- The long side of a four-legged steel stand that holds a pallet until a robot drives under and lifts it.
- Datum: the legs' tops, 340 mm above the floor. The rail joins two 50 mm square legs whose facing sides are 1170 mm apart, and its top is level with theirs.
- Two cross rails, 50 mm square, meet its inner side 203 mm to each side of the middle, also level at the top. Pallet ledges, 50 x 6 mm, lie along the rest of that side, flush with the top.
- The robot passes below, so the rail must stay within 70 mm of the datum.
- Worst load, with the pallet off centre: 3.2 kN, taken as half at each cross rail.
- Fork trucks drop pallets on it and bump it. Two people must be able to carry the whole stand.
- 400 a year.

The rail is a beam on two legs with 1.6 kN at each cross rail, 382 mm from the nearer leg: 611 N m. A 50 x 50 x 2 mm square tube in S235 has a section modulus of about 5.6 cm³, which gives 109 MPa, under half the yield. It sags about 3 mm. That margin is for dropped pallets.

The tube matches the legs and cross rails in size, so every joint is a square saw cut, welded all round, and all tops are level without packing. At 50 mm deep it keeps 20 mm off the limit below. Two walls of each cut end land on the other tube's rounded corners, 4 mm in radius, where a gap opens from 0.5 to 4 mm; the weld has to fill it.

Weight speaks for a tube: this one is about 3.4 kg, and a solid bar of the same outside would be 23. The piece is simply sawn square to 1170 mm. It has no holes, and both ends close against the legs.

CAD program (CadQuery, mm):

```python
"""Stand side rail, drawn along z about its middle. In the stand it lies level, its axis 25 mm below the legs' tops."""

import cadquery as cq

STAND_LENGTH = 1270
TUBE, TUBE_WALL, TUBE_R = 50, 2, 4
length = STAND_LENGTH - 2 * TUBE
height = TUBE

bore = (
    cq.Workplane("XY")
    .box(TUBE - 2 * TUBE_WALL, height - 2 * TUBE_WALL, length)
    .edges("|Z")
    .fillet(TUBE_R - TUBE_WALL)
)
tube = cq.Workplane("XY").box(TUBE, height, length).edges("|Z").fillet(TUBE_R).cut(bore)

result = tube
```
